The metal case of a drone's camera gets warm, and users touch its top when they twist the camera on. We want a cover on the part of the top that isn't needed for cooling. From the case's middle, with x forward and y left, the top is flat from x = -44.5 to 44 and y = -36 to 36. Cooling ribs run from y = 13 to the left edge and must stay open to the air. The case tilts inside a fork, so nothing may rise more than 5 mm above the top. Sun, rain and -20 to 50 °C apply, and every gram hangs on the tilt motor. 20,000 a year.

A touch surface should conduct badly and weigh little, so this is a flat plate of PC-ABS, 3 mm thick and about 11 g. Ordinary PC-ABS turns brittle in the sun, so it must be a UV-stabilised grade. It is glued on, which needs no holes in a sealed case. From 20 to -20 °C the plate shrinks about 0.2 mm more in length than the aluminium under it, so the glue must stay elastic and lie 0.3 mm thick; a hard one could let go.

The plate runs from x = -44 to 43 and from y = -36 to 3, so it stays on the flat and leaves 10 mm free beside the cooling ribs. Its inner corners are cut off at a slant. With its glue it stands 3.3 mm high, within the 5 mm allowed under the fork.

The edges lean in by 10°, so the plate drops out of a simple mould. That takes them in by only 0.5 mm and leaves a steep step, whose rim would catch a glove if it stayed sharp, so it is rounded by 1 mm. Seven grooves, 1.6 mm wide, 22 mm long and 0.5 mm deep, mark the top. The gate sits where the glue hides it. On a flat underside its stub would hold the plate off the case, so it lies in a dimple, 6 mm across and 0.6 mm deep. The dimple is midway between two grooves, where 2.4 mm of plate remain above it. A solid 3 mm plate cools slowly in the mould, which I accept on so small a part.

The model, in build123d:

```python
"""Camera hood."""

from math import radians, sin, tan
from build123d import *

DRAFT = 1
ADD = Mode.ADD
CUT = Mode.SUBTRACT
ASIDE = Mode.PRIVATE


def rect(x0, x1, y0, y1):
    return [(x0, y0), (x1, y0), (x1, y1), (x0, y1)]


def about(x, y, w, h):
    return rect(x - w / 2, x + w / 2, y - h / 2, y + h / 2)


def slope(degrees):
    return tan(radians(degrees))


def turning(points):
    return 1 if sum(a[0] * b[1] - b[0] * a[1] for a, b in zip(points, [*points[1:], points[0]])) > 0 else -1


def inset(points, by):
    """A polygon with each side moved inward."""
    moved, by = [], by * turning(points)
    for k, p in enumerate(points):
        a, b = (Vector(p) - Vector(points[k - 1])).normalized(), (Vector(points[(k + 1) % len(points)]) - Vector(p)).normalized()
        mitre = (a + b) * (by / (1 + a.dot(b)))
        moved.append((p[0] - mitre.Y, p[1] + mitre.X))
    return moved


def rounded(points, r=0, z=0):
    """The lines and arcs of a polygon with its corners rounded by r (one radius, or one for each corner)."""
    order = turning(points)
    corners, radii = [Vector(*p, z) for p in points][::order], (r if isinstance(r, list) else [r] * len(points))[::order]
    turns = []
    for k, (p, radius) in enumerate(zip(corners, radii)):
        a, b = (corners[k - 1] - p).normalized(), (corners[(k + 1) % len(corners)] - p).normalized()
        half = radians(a.get_angle(b)) / 2
        turns.append([p + a * (radius / tan(half)), p + (a + b).normalized() * (radius / sin(half) - radius), p + b * (radius / tan(half))] if radius else [p])
    edges = []
    for turn, following in zip(turns, [*turns[1:], turns[0]]):
        edges += [Edge.make_three_point_arc(*turn)] if len(turn) > 1 else []
        edges.append(Edge.make_line(turn[-1], following[0]))
    return edges


def outline(points, r=0, z=0):
    return Face(Wire(rounded(points, r, z)))


def feature(solids, mode):
    if mode != ASIDE:
        add(solids, mode=mode)
    return solids


def pad(points, z0, z1, r=0, draft=DRAFT, on=Plane.XY, mode=ADD):
    """Extrudes a rounded polygon from z0 to z1; it narrows on the way by the draft."""
    if not draft:
        return feature(on.location * extrude(outline(points, r, z0), amount=z1 - z0, dir=(0, 0, 1), mode=ASIDE).solid(), mode)
    by = abs(z1 - z0) * slope(draft)
    convex = [turning([points[k - 1], p, points[(k + 1) % len(points)]]) * turning(points) for k, p in enumerate(points)]
    return feature(on.location * ruled([rounded(points, r, z0), rounded(inset(points, by), [max(r - by * c, 0.2) if r else 0 for c in convex], z1)]), mode)


def ruled(sketches):
    """A ruled loft, edge to edge, whose flat sides are true planes."""
    sides = [Shell.make_loft([Wire([a]), Wire([b])], ruled=True).face() for low, high in zip(sketches, sketches[1:]) for a, b in zip(low, high)]
    faces = [Face(f.outer_wire()) if f.geom_type != GeomType.PLANE and f.is_planar else f for f in sides]
    return Solid(Shell([Face(Wire(sketches[0])), *faces, Face(Wire(sketches[-1]))])).fix()


with BuildPart() as part:
    pad([(-44, -36), (43, -36), (43, -8), (30, 3), (-34, 3), (-44, -4)], 0, 3, 3, 10)
    fillet(part.edges().group_by(Axis.Z)[-1], 1)  # so that the rim doesn't catch a glove
    add([pad(about(-32 + 11 * k, -22, 1.6, 22), 3.1, 2.5, 0, 15, mode=ASIDE) for k in range(7)], mode=CUT)
    pad(about(-4.5, -22, 6, 6), -0.1, 0.6, 2, 10, mode=CUT)  # dimple for the gate's stub, between two grooves

result = part.part
```
